Design the tail piece of a robotic mower's floating shell. It closes the back and the rear of both wheel arches, carries a lamp and takes knocks in reverse.

Datum: ground under the rear axle, x forward, z up, mm. The shell's edge above it runs, in side view, from (−260,241) through (−29,210) to (−4,176). Shell bosses face down at (−182,±62), z=229, and (−120,±222), z=218, for 4.2 screws from below.

The lamp's lens is 96 × 12, its face at x=−230, z=190. Its ears bear 14 mm further forward, with 2.9 screws 112 apart. The wheels are 222 across about x=0, z=111, with treads out to y=±240.

The chassis tub's rear wall stands at x=−161, from z=117 up to its rim at 144. A low knock must reach it after about 10 mm of travel. The mower weighs 20 kg and may reverse at 0.7 m/s, with no sensor looking back. Outdoors; 4,000 a year.

A knock at full speed carries ½ × 20 × 0.7² = 4.9 J. I choose a 3 mm moulded wall in ASA, which gives a little and stands the weather; the full blow is to be tested. The mould opens backward. The tops of the wheel arches hook round that direction, so a slide on each side forms them.

Four tongues, 3 mm thick, reach forward under the shell's bosses. Their 4.6 mm holes are closed all round and drilled in a jig, because an open slot could be pulled out from under its screw.

The lamp looks through a slot in the wall, and two cored bosses behind it take its screws.

Low down on each side, a cross of 2 mm ribs, 20 wide and 14 high, stands forward to x=−171. It meets the tub after about 10 mm, so the blow goes into the chassis and doesn't fold the skirt. The edges keep 0.3 mm back from the seam.

The part in FreeCAD (millimetres):

```python
"""Rear bumper."""

import math
import FreeCAD as App
import Part
from FreeCAD import Vector

WALL = 3
DRAFT = math.tan(math.radians(1))
WIDE = 400  # further than anything reaches to either side
CLEAR = 4.6  # 4.2
SMALL_PILOT = 2.3
SMALL_BOSS = 6.4
XY = App.Placement()
XZ = App.Placement(Vector(), App.Rotation(Vector(1, 0, 0), 90))
YZ = App.Placement(Vector(), App.Rotation(Vector(1, 1, 1), 120))
_ = None
BODY_LINES = (4, 0.7, 0.9, 0.9, 0.9, 1.4, 1.4, 0.9, 0.9, 1.1, 1.1, 2.5, 1.1, 4, 4, 4)
BODY = (
    # softness, hem, sill, sill edge, ledge, step, ledge, door below and above its rib, door edge, ledge, shoulder edge, shoulder, waist, roof edge, roof, roof, crown
    (4, (-187, 55, 30), _, (-197, 56, 120), (-200, 57, 133), (-215, 58, 148), (-227, 59, 163), (-232, 60, 182), (-234, 60, 199), (-229, 58, 212), (-216, 56, 230), (-201, 54, 256), (-199, 52, 264), (-198, 50, 273), (-193, 46, 281), (-174, 36, 283), (-152, 24, 285), (-132, 10, 287)),
    (1, (-183, 108, 30), _, (-193, 108, 120), (-196, 108, 133), (-211, 108, 149), (-222, 108, 165), (-227, 107, 183), (-228, 107, 200), (-223, 106, 213), (-210, 105, 231), (-195, 101, 256), (-193, 97, 264), (-191, 92, 272), (-186, 84, 280), (-169, 64, 282), (-148, 40, 285), (-129, 16, 287)),
    (1, (-180, 126, 30), _, (-190, 126, 120), (-193, 126, 133), (-205, 126, 149), (-211, 126, 167), (-212, 125, 184), (-210, 124, 200), (-204, 123, 214), (-193, 121, 232), (-180, 117, 256), (-178, 113, 263), (-176, 109, 272), (-172, 101, 280), (-159, 78, 282), (-142, 49, 285), (-125, 19, 288)),
    (3, (-167, 182, 30), _, (-178, 181, 119), (-181, 181, 132), (-192, 180, 147), (-197, 180, 166), (-198, 180, 185), (-196, 181, 203), (-188, 182, 223), (-176, 182, 241), (-160, 168, 257), (-157, 136, 260), (-156, 129, 270), (-153, 119, 280), (-144, 90, 283), (-132, 57, 286), (-118, 22, 288)),
    (2, (-141, 242, 30), _, (-150, 238, 116), (-153, 237, 130), (-165, 233, 145), (-171, 231, 165), (-173, 230, 186), (-170, 229, 207), (-161, 227, 231), (-154, 223, 244), (-141, 202, 258), (-131, 149, 260), (-130, 141, 269), (-128, 130, 281), (-123, 97, 285), (-116, 60, 288), (-108, 24, 289)),
    (1.5, (-131, 262, 30), _, (-136, 259, 114), (-137, 258, 128), (-137, 257, 144), (-136, 256, 164), (-134, 255, 186), (-130, 254, 208), (-122, 252, 233), (-117, 249, 246), (-106, 216, 259), (-100, 154, 261), (-99, 146, 270), (-98, 135, 282), (-96, 101, 287), (-94, 62, 289), (-92, 25, 290)),
    (4, (-70, 270, 30), _, (-70, 266, 112), _, _, (-70, 263, 160), _, _, (-68, 259, 234), (-67, 256, 246), (-62, 221, 259), (-58, 159, 261), (-57, 150, 271), (-56, 139, 284), (-55, 105, 290), (-54, 64, 292), (-53, 26, 293)),
    (4, (20, 274, 30), _, (25, 270, 110), _, _, (20, 267, 150), _, _, (10, 262, 228), (9, 259, 240), (8, 223, 257), (6, 168, 259), (5, 159, 271), (4, 148, 285), (3, 110, 293), (2, 67, 296), (2, 27, 297)),
    (1.5, (122, 272, 30), _, (132, 268, 108), _, _, (116, 266, 142), _, _, (72, 261, 222), (68, 258, 235), (66, 224, 254), (62, 178, 255), (60, 168, 269), (58, 159, 282), (56, 115, 294), (54, 70, 298), (53, 28, 299)),
    (0.7, (167, 267, 30), _, (170, 263, 102), (167, 258, 110), (161, 257, 122), (155, 256, 134), _, _, (108, 253, 206), (98, 250, 219), (93, 222, 240), (88, 186, 244), (88, 175, 260), (86, 166, 278), (84, 118, 294), (82, 71, 299), (80, 28, 300)),
    (0.7, (183, 265, 30), _, (184, 261, 101), (183, 248, 106), (177, 246, 117), (172, 243, 126), _, _, (133, 229, 186), (129, 226, 193), (124, 220, 202), (114, 196, 216), (112, 181, 246), (110, 170, 274), (108, 120, 293), (106, 72, 299), (104, 28, 300)),
    (0.7, (195, 264, 30), _, (195, 260, 100), (194, 247, 105), (187, 245, 116), (181, 241, 123), _, _, (142, 227, 183), (140, 221, 188), (138, 218, 196), (134, 198, 208), (134, 185, 236), (134, 173, 272), (133, 122, 291), (131, 73, 298), (129, 28, 300)),
    (0.7, (207, 262, 30), _, (207, 258, 98), (205, 245, 104), (197, 244, 115), (192, 235, 122), _, _, (151, 222, 181), (151, 217, 186), (152, 215, 194), (156, 198, 204), (160, 186, 230), (160, 173, 270), (159, 122, 289), (157, 73, 297), (155, 28, 299)),
    (4, (250, 256, 30), _, (253, 252, 92), (254, 239, 99), (254, 238, 111), (254, 229, 118), (249, 226, 134), (246, 224, 143), (240, 217, 172), (240, 212, 177), (238, 210, 185), (226, 196, 196), (220, 186, 221), (214, 170, 267), (212, 120, 285), (210, 72, 293), (208, 27, 295)),
    (0.6, (304, 249, 30), _, (307, 246, 85), (303, 232, 94), (303, 231, 105), (303, 223, 112), (301, 221, 131), (307, 214, 137), (321, 206, 164), (320, 202, 169), (315, 201, 178), (303, 190, 188), (285, 182, 215), (262, 168, 258), (262, 118, 277), (260, 70, 286), (254, 26, 289)),
    (0.6, (320, 247, 30), _, (321, 244, 86), (318, 233, 98), (316, 230, 109), (314, 220, 117), (313, 216, 131), (319, 210, 139), (333, 202, 164), (332, 197, 169), (326, 195, 177), (313, 183, 188), (298, 175, 214), (284, 162, 252), (284, 115, 273), (280, 67, 283), (272, 25, 286)),
    (1.2, (346, 244, 30), _, (347, 239, 117), (344, 232, 123), (341, 228, 132), (342, 214, 141), _, _, (348, 200, 162), (347, 195, 167), (344, 191, 175), (338, 177, 189), (331, 168, 211), (323, 154, 238), (317, 108, 266), (308, 63, 277), (294, 23, 282)),
    (2.5, (386, 237, 30), _, (382, 232, 123), (381, 226, 127), (379, 222, 135), (378, 207, 141), _, _, (378, 192, 160), (376, 187, 165), (373, 182, 173), (367, 168, 187), (358, 158, 205), (346, 143, 229), (335, 99, 260), (322, 56, 273), (304, 21, 279)),
    (2.5, (422, 220, 30), _, (420, 211, 118), (418, 206, 122), (415, 203, 129), (410, 190, 135), _, _, (409, 179, 157), (406, 174, 162), (403, 167, 169), (396, 154, 181), (385, 144, 199), (365, 127, 225), (349, 87, 254), (332, 49, 270), (310, 18, 278)),
    (2, (463, 172, 30), _, (461, 165, 109), (458, 162, 113), (456, 160, 120), (451, 153, 127), _, _, (448, 146, 150), (445, 143, 156), (439, 138, 163), (429, 130, 175), (415, 121, 193), (387, 103, 223), (362, 71, 251), (339, 39, 268), (314, 14, 277)),
    (3, (481, 112, 30), _, (479, 108, 100), (477, 107, 105), (476, 106, 112), (473, 103, 120), _, _, (470, 98, 143), (467, 96, 149), (460, 92, 158), (448, 86, 172), (430, 79, 192), (400, 67, 223), (371, 47, 250), (343, 26, 267), (316, 10, 276)),
    (3, (488, 50, 30), _, (486, 48, 97), (484, 47, 102), (483, 47, 109), (480, 46, 117), _, _, (477, 44, 141), (474, 43, 147), (467, 41, 156), (454, 38, 171), (436, 35, 192), (405, 30, 222), (374, 21, 249), (346, 12, 267), (318, 5, 276)),
)
ARCH = ((-123, 59, 5), (-114, 105, 200), (-100, 187, 36), (-8, 177, 150), (30, 170, 22), (73, 100, 60), (78, 46, 4))
REAR_SEAM = ((-260, 241), (-29, 210, 12), (-4, 176))
REAR_BUMPER_EDGE = ((-260, 55), *ARCH[:3], (REAR_SEAM[2][0], ARCH[3][1] - 0.7), *REAR_SEAM[1::-1])
GAP = 0.6  # this part's edges keep half of it back from the seam, on which the shell's edge lies
REAR_STOP = (-171.2, 92, 127)  # a cross of ribs on the rear bumper, which takes a low knock into the tub
REAR_TABS = ((-182, 62, 229), (-120, 222, 218))
TAB = 3
LAMP = (96, 12, 14, 112)  # lens width, height, depth to the ears, screw spacing
REAR_LAMP = (-230, 190)


def sides(*points):
    """Each point on the right and on the left."""
    return [(p[0], side * p[1], *p[2:]) for p in points for side in (-1, 1)]


def oblong(x, y, length, width, r=0):
    return tuple((x + a * length / 2, y + b * width / 2, r) for a, b in ((-1, -1), (1, -1), (1, 1), (-1, 1)))


def outline(points, z, grow=0.0):
    """A closed line at height z through corners (u, v) or (u, v, radius), moved outward by grow."""
    corners = [Vector(p[0], p[1], z) for p in points]
    hand = math.copysign(1, sum(a.x * b.y - a.y * b.x for a, b in zip(corners, corners[1:] + corners[:1])))
    ends = []
    for k, corner in enumerate(corners):
        a = (corner - corners[k - 1]).normalize()
        b = (corners[(k + 1) % len(corners)] - corner).normalize()
        turn = math.atan2(a.cross(b).z, a.dot(b))
        c = corner + Vector(a.y + b.y, -a.x - b.x, 0) * (hand * grow / (1 + a.dot(b)))
        r = max(points[k][2] + grow * hand * math.copysign(1, turn), 0.2) if len(points[k]) > 2 and points[k][2] else 0
        if r:
            reach = r * abs(math.tan(turn / 2))
            middle = c + (b - a).normalize() * (r / math.cos(turn / 2) - r)
            ends.append((c - a * reach, middle, c + b * reach))
        else:
            ends.append((c,))
    edges = []
    for end, following in zip(ends, ends[1:] + ends[:1]):
        if len(end) > 1:
            edges.append(Part.Arc(*end).toShape())
        edges.append(Part.LineSegment(end[-1], following[0]).toShape())
    return Part.Wire(edges)


def drafted(points, z0, z1, grow0=0.0, grow1=0.0, plane=XY):
    """An outline raised from z0 to z1."""
    if grow0 == grow1:
        solid = Part.Face(outline(points, z0, grow0)).extrude(Vector(0, 0, z1 - z0))
    else:
        solid = Part.makeLoft([outline(points, z0, grow0), outline(points, z1, grow1)], True, True)
    return solid.transformed(plane.toMatrix())


def across(points, grow=0.0, half=WIDE):
    """A side view, drawn through from side to side."""
    return drafted(points, -half, half, grow, grow, XZ)


def peg(at, z0, z1, d0, d1, plane=XY):
    """A boss, pin or hole from z0 to z1."""
    base, way = Vector(at[0], at[1], z0), Vector(0, 0, math.copysign(1, z1 - z0))
    if d0 == d1:
        solid = Part.makeCylinder(d0 / 2, abs(z1 - z0), base, way)
    else:
        solid = Part.makeCone(d0 / 2, d1 / 2, abs(z1 - z0), base, way)
    return solid.transformed(plane.toMatrix())


def bore(at, z0, z1, d):
    return peg(at, z0, z1, d, d)


def boss(at, face, root, d, plane):
    """A screw boss, d across at its face and thicker toward its root."""
    return peg(at, face, root, d, d + abs(root - face) * DRAFT * 1.2, plane)


def pilot(at, face, root, d, plane):
    """Its cored hole."""
    return peg(at, face, root, d, d - abs(root - face) * DRAFT * 1.05, plane)


def tube(at, face, root, d, hole, plane):
    """A screw boss that is cored right down to the wall."""
    return boss(at, face, root, d, plane).cut(pilot(at, face, root, hole, plane))


def panel_corners(sections):
    """The corners of a skin's panels, closed at the centre plane."""
    rows = []
    for _soft, *row in sections:
        given = [k for k, p in enumerate(row) if p]
        spans = [(max(g for g in given if g <= k), min(g for g in given if g >= k)) for k in range(len(row))]
        rows.append([Vector(*row[a]) + (Vector(*row[b]) - Vector(*row[a])) * ((k - a) / max(b - a, 1)) for k, (a, b) in enumerate(spans)])
    rows = [[Vector(p.x, 0, p.z) for p in rows[0]], *rows, [Vector(p.x, 0, p.z) for p in rows[-1]]]
    spine = {0: 2, 1: 3, len(rows) - 2: -2, len(rows) - 1: -1}
    return [[*row, Vector(row[-1].x + spine.get(k, 0), 0, row[-1].z)] for k, row in enumerate(rows)]


def sunk(rows, depth):
    """Those corners, moved so far into the body."""
    n, m = len(rows), len(rows[0])
    inward = {(i, j): (rows[i][j + 1] - rows[i + 1][j]).cross(rows[i + 1][j + 1] - rows[i][j]).normalize() for i in range(n - 1) for j in range(m - 1)}
    out = [[] for _row in rows]
    for i in range(n):
        for j in range(m):
            a, b = min(max(i, 1), n - 2), min(j, m - 2)
            near = [inward[k] for k in ((a - 1, b - 1), (a, b - 1), (a - 1, b), (a, b)) if k in inward]
            way = sum(near, Vector()).normalize()
            p = rows[i][j] - way * (depth * len(near) / sum(way.dot(v) for v in near))
            out[i].append(Vector(p.x, p.y if (a, b) == (i, j) else 0, p.z if j else rows[i][0].z - depth))
    return out


def blends(points, softness):
    """Start, corner and end of the blend at each inner point."""
    softness = (0, *softness, 0)
    meet = [p + (q - p) * (s / (s + t)) for p, q, s, t in zip(points, points[1:], softness, softness[1:])]
    return list(zip(meet, points[1:], meet[1:]))


def bezier_face(patch, side):
    surface = Part.BezierSurface()
    surface.increase(2, 2)
    for i, line in enumerate(patch, 1):
        for j, p in enumerate(line, 1):
            surface.setPole(i, j, Vector(p.x, side * p.y, p.z))
    return surface.toShape()


def bezier_edge(points):
    curve = Part.BezierCurve()
    curve.setPoles(list(points))
    return curve.toShape()


def sculpt(sections, lines, depth):
    """A smooth symmetric body through its sections, at that depth under the outer face."""
    up = [blends(row, lines) for row in sunk(panel_corners(sections), depth)]
    around = [s[0] for s in sections]
    patches = [patch for j in range(len(lines)) for patch in zip(*(blends([row[j][k] for row in up], around) for k in range(3)))]
    faces = [bezier_face(patch, side) for patch in patches for side in (1, -1)]
    hem = [patch[0] for patch in patches[:len(sections)]]
    hem += [[Vector(p.x, -p.y, p.z) for p in reversed(line)] for line in reversed(hem)]
    faces.append(Part.Face(Part.Wire([bezier_edge(line) for line in hem])))
    sewn = Part.makeCompound(faces)
    sewn.sewShape()
    solid = Part.Solid(sewn.Shells[0])
    if not solid.isValid():
        solid.fix(1e-6, 1e-6, 1e-3)
    return solid


def skin(depth=0):
    return sculpt(BODY, BODY_LINES, depth)


def tabs(places, root, half):
    """Tongues that reach from a bumper's wall, at x = root, under the shell's bosses."""
    out = []
    for x, y, z in sides(*places):
        way = math.copysign(1, root - x)
        tip, run = x - way * 8, abs(root - x)
        plan = drafted(((tip, y - 9, 2), (root, y - half), (root, y + half), (tip, y + 9, 2)), z - 5, z + 2)
        lean = DRAFT * 0.52
        out.append(plan.common(across(((tip, z - 0.04 - 8 * lean), (root, z - 0.04 + run * lean), (root, z - TAB + 0.04 - run * lean), (tip, z - TAB + 0.04 + 8 * lean)))))
    return out


def lamp_slot(lamp):
    way = math.copysign(1, lamp[0])
    return drafted(oblong(0, lamp[1], LAMP[0], LAMP[1], 4), lamp[0] - way * 9, lamp[0] + way * 11, 0.2, 1.2, YZ)


def lamp_bosses(lamp):
    way = math.copysign(1, lamp[0])
    return [tube((side * LAMP[3] / 2, lamp[1]), lamp[0] - way * LAMP[2], lamp[0] + way * 6, SMALL_BOSS, SMALL_PILOT, YZ) for side in (-1, 1)]


def stop_ribs():
    out = []
    for x, y, z in sides(REAR_STOP):
        upright, level = [drafted(oblong(y, z, *size), x, x - 34, 0, 0.35, YZ) for size in ((2, 14), (20, 2))]
        out.append(upright.fuse(level).removeSplitter())
    return out


def rear_bumper_outside():
    body = skin().common(drafted(oblong(-130, 0, 260, 2 * WIDE), 45, 245))
    return body.cut(lamp_slot(REAR_LAMP))


def rear_bumper_room():
    room = drafted(oblong(-115, 0, 280, 620), 25, 270)
    room = room.cut(across(REAR_BUMPER_EDGE, -GAP / 2))
    room = room.fuse(skin(WALL).common(drafted(oblong(-120, 0, 260, 2 * WIDE), 40, 250)))
    room = room.cut(tabs(REAR_TABS[:1], -225, 19) + tabs(REAR_TABS[1:], -185, 19))
    room = room.cut(lamp_bosses(REAR_LAMP))
    return room.cut(stop_ribs())


outside = rear_bumper_outside()
room = rear_bumper_room()
places = REAR_TABS

bumper = outside.cut(room)
bumper = bumper.cut([bore(p, p[2] - TAB - 0.5, p[2] + 0.5, CLEAR) for p in sides(*places)])

result = bumper.removeSplitter()
Part.show(result)
```
